The first gear of a toy robot's wheel drive sits on the shaft of a small 3 V motor. Distances run along the shaft from the motor's front face, in mm.
- Shaft: 1.0 across, knurled, ending at 2.9.
- Motor boss: 4 across, up to 0.6.
- Driven wheel: 36 teeth, module 0.3, pressure angle 20°, profile shift -0.3, nylon, with its teeth from 0.8 to 2.6. Shaft distance 6.75; the reduction must be 4:1.
- Gear case: a wall at 3.1, with a pocket 4 across and 0.4 deep over the shaft.
- Running: 12,000 rpm, 0.15 mN m at most, both directions.
- It must not slip on the shaft or split in fitting.
- Room air, with its changes of humidity; little noise.
- 400,000 a year.

A 4:1 reduction against 36 teeth means 9 teeth. With so few, the cutter form would undercut the roots badly. A profile shift of +0.3 reduces that, and because the wheel has -0.3 the shaft distance stays 0.3 x 45 / 2 = 6.75 mm.

The load is small: 0.15 mN m / 1.35 mm = 0.11 N at the teeth. The fit on the shaft matters more. The bore is 0.97 mm on a 1.0 mm shaft, a stretch of 3 %. Nylon stands that without splitting, and it runs quietly. Between bore and tooth root there is 0.58 mm of wall.

The length is 2.2 mm. Set flush with the shaft's end, the pinion covers the wheel's full 1.8 mm width and clears the motor's boss by 0.1 mm. It is a plain toothed sleeve, moulded complete, with teeth thinned by 0.02 mm for running play.

The part in OpenSCAD (millimetres):

```openscad
// Motor pinion. z = 0 is its end toward the motor, 0.7 from the motor's front face; z points away from the motor.

$fn = 96;

KNURL_PRESS = 0.03;
MODULE = 0.3;
PINION_TEETH = 9;
PRESSURE_ANGLE = 20;
SHIFT = 0.3;
THINNING = 0.02;  // contact ratio 1.25 with all play taken up
MOTOR_PINION_L = 2.2;
SHAFT_D = 1;
PINION_BORE_D = SHAFT_D - KNURL_PRESS;

FLANK_STEPS = 12;
ARC_STEPS = 8;

function involute(angle) = tan(angle) - angle * PI / 180;
function at(r, angle) = [r * cos(angle), r * sin(angle)];

// The point at u on the cubic that passes p[i] at t[i]
function cubic(p, t, u, i = 0, j = 3) =
    i == j ? p[i]
    : ((t[j] - u) * cubic(p, t, u, i, j - 1) + (u - t[i]) * cubic(p, t, u, i + 1, j)) / (t[j] - t[i]);

// A smooth curve through four points, spaced by their chords
function spline(p) =
    let (
        a = norm(p[1] - p[0]),
        b = a + norm(p[2] - p[1]),
        c = b + norm(p[3] - p[2])
    )
    [for (k = [0 : FLANK_STEPS]) cubic(p, [0, a, b, c], c * k / FLANK_STEPS)];

// An involute spur gear's outline, with a tooth on +x.
module teeth(count, shift, thinning = THINNING) {
    alpha = PRESSURE_ANGLE;
    pitch = MODULE * count / 2;
    base = pitch * cos(alpha);
    tip = pitch + MODULE * (1 + shift);
    root = pitch - MODULE * (1.25 - shift);
    half = function (r)
        ((MODULE * (PI / 2 + 2 * shift * tan(alpha)) - thinning) / (2 * pitch)
        + involute(alpha) - involute(acos(min(base / r, 1)))) * 180 / PI;
    start = max(base, root);
    radii = [for (k = [0 : 3]) start + (tip - start) * k / 3];
    gap = 360 / count - 2 * half(start);

    polygon([
        for (k = [0 : count - 1])
            let (
                middle = 360 * k / count,
                rising = spline([for (r = radii) at(r, middle - half(r))]),
                falling = spline([for (r = radii) at(r, middle + half(r))])
            )
            each concat(
                rising,
                [for (i = [1 : ARC_STEPS - 1]) at(tip, middle + half(tip) * (2 * i / ARC_STEPS - 1))],
                [for (i = [FLANK_STEPS : -1 : 0]) falling[i]],
                [for (i = [0 : ARC_STEPS]) at(root, middle + half(start) + gap * i / ARC_STEPS)]
            )
    ]);
}

linear_extrude(MOTOR_PINION_L)
    difference() {
        teeth(PINION_TEETH, SHIFT);
        circle(d = PINION_BORE_D);
    }
```
